- Joins an air cylinder to the rod that raises the wafer's lift pins in a plasma etcher, and keeps the two electrically apart.
- Above: a stainless rod at the electrode's RF potential (13.56 MHz, 600 W). It comes down out of the electrode, which reaches 250 °C, and brings heat with it. It ends in a 30 mm collar with an M6 stud, 14 mm long, pointing down.
- Below, on the same axis: the earthed cylinder's 8 mm piston rod, with an M4 thread 12 mm deep in its end. The piston rod is screwed on last, from below, and the cylinder's height can be set to suit.
- Motion: 20 mm up and down at 15 mm/s.
- Load: 90 N, push or pull.
- Room: 60 mm across, round the axis.
- Surroundings: air at normal pressure, about 125 °C when the electrode is at its hottest.
- 30 a year.

One end of this part is live with RF and the other is earthed, and it must pull as well as push. A solid rod of PEEK does both: it insulates, can be threaded, and keeps enough strength in this heat. Alumina would insulate too, but fine threads in it are costly and chip.

The body is 14 mm in diameter and 30 mm long. The M6 hole is 17 mm deep, so the 14 mm stud does not bottom, and 13 mm of solid PEEK remain between the hole and the piston rod. Along the outside the path is 30 mm.

The lower end is an M4 stud, 10 mm long, that fits the cylinder's own thread. Its undercut, 2.9 mm across, lets the shoulder seat flat. This is the weakest section: 90 N / 6.6 mm² = 14 MPa, which hot PEEK carries. The M6 end runs hotter than the air, as the rod brings heat down from the electrode, but the wall round the hole has 126 mm²: 90 N / 126 mm² = 0.7 MPa, which PEEK carries even at 250 °C.

At 30 a year it is turned from rod, with no mould to pay for.

The model, in CadQuery:

```python
"""Pin coupling."""

import cadquery as cq

RELIEF, RELIEF_D = 2, {4: 2.9, 6: 4.4, 8: 6}  # DIN 76 undercuts

COUPLING_L = 30
ROD_STUD = 14
COUPLING_STUD = 10

result = (
    cq.Workplane("XY")
    .circle(14 / 2)
    .extrude(COUPLING_L)
    # A threaded end, undercut at its shoulder.
    .faces("<Z")
    .workplane()
    .circle(RELIEF_D[4] / 2)
    .extrude(RELIEF)
    .faces("<Z")
    .workplane()
    .circle(4 / 2)
    .extrude(COUPLING_STUD - RELIEF)
    .faces(">Z")
    .workplane()
    .hole(6, ROD_STUD + 3)
)
```
